An angle sensor reads a servo's output from a magnet, 6 mm across and 2.5 mm thick, poled across its diameter. This part holds the magnet on the axis at the inner end of the steel shaft, where a 4.2 mm bore is open to it, and turns with the shaft at 45 rpm. With the shaft's end face as zero, the magnet's outer face must lie at 3.3 mm and the sensor chip begins at 4.3 mm. The fixed case round it is open to 11 mm, and the bearing's inner ring beside the shaft's end is 8 mm across. Some 25,000 a year are wanted, for a dry interior with traces of grease.

A steel holder would draw the field away from the sensor, so the carrier is aluminium. It is a small cup on a spigot, a shape that cold heading forms from 5052 wire in large numbers with hardly any waste.

The spigot is 4.1 mm across and 2.5 mm long, 0.1 mm under the mouth of the shaft's bore, which leaves a film for glue and still centres the magnet. The cup is 7.6 mm across, so its face can touch only the shaft and the bearing's inner ring, both of which turn with it.

The pocket is 6.1 mm across and exactly as deep as the magnet, so the magnet ends flush with the rim at 3.3 mm and keeps its 1 mm gap to the chip. That leaves a 0.8 mm floor and a 0.75 mm wall. Small chamfers lead in both magnet and spigot.

CAD program (CadQuery, mm):

```python
"""Magnet carrier. Its Z runs from the cup's rim, at 0, toward the shaft, whose end face lies at 3.3.

The levels of bearing, board and magnet below are the servo's own, in which that end face lies at -1.6.
"""

import cadquery as cq

LEAD_IN = 0.3
LOWER_BEARING_Z = -1.6
SHAFT_BORE_D = 4.2
BOARD_Z = -7.5
SENSOR_H = 1.6
AIR_GAP = 1
MAGNET_D, MAGNET_H = 6, 2.5
MAGNET_Z = BOARD_Z + SENSOR_H + AIR_GAP
CARRIER_D, CARRIER_L, CARRIER_EDGE = 7.6, LOWER_BEARING_Z - MAGNET_Z, 0.2
GLUE_PLAY = 0.1
MAGNET_POCKET_D = MAGNET_D + GLUE_PLAY
SPIGOT_D, SPIGOT_L = SHAFT_BORE_D - GLUE_PLAY, 2.5


def carrier_profile():
    """The cup for the magnet and the spigot for the shaft, from the axis round to the axis."""
    top = CARRIER_L + SPIGOT_L
    pocket = [(0, MAGNET_H), (MAGNET_POCKET_D, MAGNET_H), (MAGNET_POCKET_D, CARRIER_EDGE), (MAGNET_POCKET_D + 2 * CARRIER_EDGE, 0)]
    cup = [(CARRIER_D - 2 * CARRIER_EDGE, 0), (CARRIER_D, CARRIER_EDGE), (CARRIER_D, CARRIER_L)]
    return [*pocket, *cup, (SPIGOT_D, CARRIER_L), (SPIGOT_D, top - LEAD_IN), (SPIGOT_D - 2 * LEAD_IN, top), (0, top)]


profile = carrier_profile()

result = (
    cq.Workplane("XZ")
    .polyline([(d / 2, z) for d, z in profile])
    .close()
    .revolve(360, (0, 0, 0), (0, 1, 0))
)
```
